The pressing bar of a 300 mm bag sealer backs a heating ribbon, 2 mm wide, which lies on insulating tape 0.13 mm thick and whose heated part ends 150.5 mm each side of the middle. Heights are from the bar's lower edge.

Beyond the ribbon, copper tabs hook on sprung terminals whose tips hang below them and must stay clear of a 302 mm long pad. Each terminal stands on an insulating block in the bar's end, 138.5 to 151.8 mm out and 5.1 to 25.9 high, held by an M3 screw along the bar at height 10.5. A cover lies on top at height 36, with handle screw heads (5.5 x 2.4 mm) beneath it 48 mm each side of the middle. M4 clamp screws cross the bar at 80 mm each side, height 26.5. Steel arms, 3 mm thick, are welded to the rear face, out to 154.5 mm and from 21.5 to 34.2 high. The hand presses with 60 N at the middle. 2,000 a year.

Even pressure over 300 mm asks for a stiff bar, and heat asks for metal behind the whole ribbon. Round-edged S235 flat, 6.35 x 36 mm and set on edge, does both: 60 N at mid-span bends it less than 0.01 mm. It is sawn to 309 mm, and the arms weld straight to it.

Each end is milled with a slot from 5 to 26 mm high for the insulating block. Under the slot a steel toe runs out to 151 mm, just past the end of the heated part, so no stretch of ribbon hangs free and overheats. Above it, 10 mm of steel remains, and the arm's end lies on 8 mm of that for its weld.

The lower edge turns up at 10 degrees near 149.5 mm, on a 15 mm radius. This lifts the tabs, and with them the hooks, yet at 150 mm the edge has risen only 0.1 mm.

Two notches in the top, 8 x 3 mm, clear the handle's screw heads. The slots' inner corners are relieved for the cutter, and the M3 holes are threaded 11 mm deep.

CAD program (OpenSCAD, mm):

```openscad
// Heater bar.

$fn = 96;

BAR_LENGTH = 309;  // its section under the cover
BAR_T = 6.35;
BAR_HEIGHT = 36;
BAR_EDGE = 1.2;
CLAMP_SCREW_X = [-80, 80];
CLAMP_SCREW_Z = 26.5;
HEAD_NOTCH = 8;  // room for the handle screws' heads
HEAD_NOTCH_DEPTH = 3;
M4_CLEAR = 4.5;
TAP_DRILL = [[3, 2.5], [4, 3.3]];
TAP_ROOM = 2;
RAMP_X = 149.5;  // the bar's edge rises at the ends of the seal, and the terminals' hooks lie beyond the pad
RAMP_ANGLE = 10;
RAMP_R = 15;
SEAT_X = 151;
BLOCK_X = 138.5;
SLOT_Z = [5, 26];
RELIEF_R = 2.4;
RELIEF_IN = 1.6;
BLOCK_SCREW_Z = 10.5;
BLOCK_HOLE_DEPTH = 13;
HANDLE_SCREW_X = [-48, 48];

RAMP_STEPS = 10;
eps = 0.01;

// A blind thread with its tapping hole and drill point, from the origin towards -X.
module tapped(d, depth) {
    drill = lookup(d, TAP_DRILL);
    rotate([0, -90, 0])
        rotate_extrude()
            polygon([
                [0, -eps],
                [d / 2, -eps],
                [d / 2, depth - TAP_ROOM],
                [drill / 2, depth - TAP_ROOM],
                [drill / 2, depth],
                [0, depth + 0.3 * drill]
            ]);
}

TOE_REACH = (SEAT_X - RAMP_X) / cos(RAMP_ANGLE);

// The point [x, z] so far along the ramp from its knee.
function on_ramp(reach) =
    [RAMP_X + reach * cos(RAMP_ANGLE), reach * sin(RAMP_ANGLE)];

// Extrudes an XZ profile through the bar's thickness.
module through_bar() {
    rotate([90, 0, 0])
        linear_extrude(2 * BAR_T, center = true)
            children();
}

// What is cut from the +X end: the ramp, the room for the sprung terminal, and the insulator's slot over a toe that cools the ribbon.
module bar_end() {
    low = SLOT_Z[0];
    high = SLOT_Z[1];
    out = BAR_LENGTH / 2 + 1;
    bend = RAMP_R * tan(RAMP_ANGLE / 2);
    through_bar() {
        polygon(concat(
            [for (i = [0 : RAMP_STEPS])
                let (a = RAMP_ANGLE * i / RAMP_STEPS)
                [RAMP_X - bend + RAMP_R * sin(a), RAMP_R * (1 - cos(a))]],
            [
                on_ramp(TOE_REACH),
                [SEAT_X, low],
                [BLOCK_X, low],
                [BLOCK_X, high],
                [out, high],
                [out, -1],
                [RAMP_X - bend, -1]
            ]
        ));
        for (z = [low + RELIEF_IN, high - RELIEF_IN])
            translate([BLOCK_X + RELIEF_IN, z])
                circle(r = RELIEF_R);
    }
}

module clamp_holes() {
    through_bar()
        for (x = CLAMP_SCREW_X)
            translate([x, CLAMP_SCREW_Z])
                circle(d = M4_CLEAR);
}

module notches() {
    for (x = HANDLE_SCREW_X)
        translate([x - HEAD_NOTCH / 2, -BAR_T / 2 - eps, BAR_HEIGHT - HEAD_NOTCH_DEPTH])
            cube([HEAD_NOTCH, BAR_T + 2 * eps, HEAD_NOTCH_DEPTH + eps]);
}

module bar() {
    difference() {
        rotate([90, 0, 90])
            linear_extrude(BAR_LENGTH, center = true)
                offset(r = BAR_EDGE)
                    offset(delta = -BAR_EDGE)
                        translate([-BAR_T / 2, 0])
                            square([BAR_T, BAR_HEIGHT]);
        for (side = [0, 1])
            mirror([side, 0, 0]) {
                bar_end();
                translate([BLOCK_X, 0, BLOCK_SCREW_Z])
                    tapped(3, BLOCK_HOLE_DEPTH);  // M3
            }
        notches();
        clamp_holes();
    }
}

bar();
```
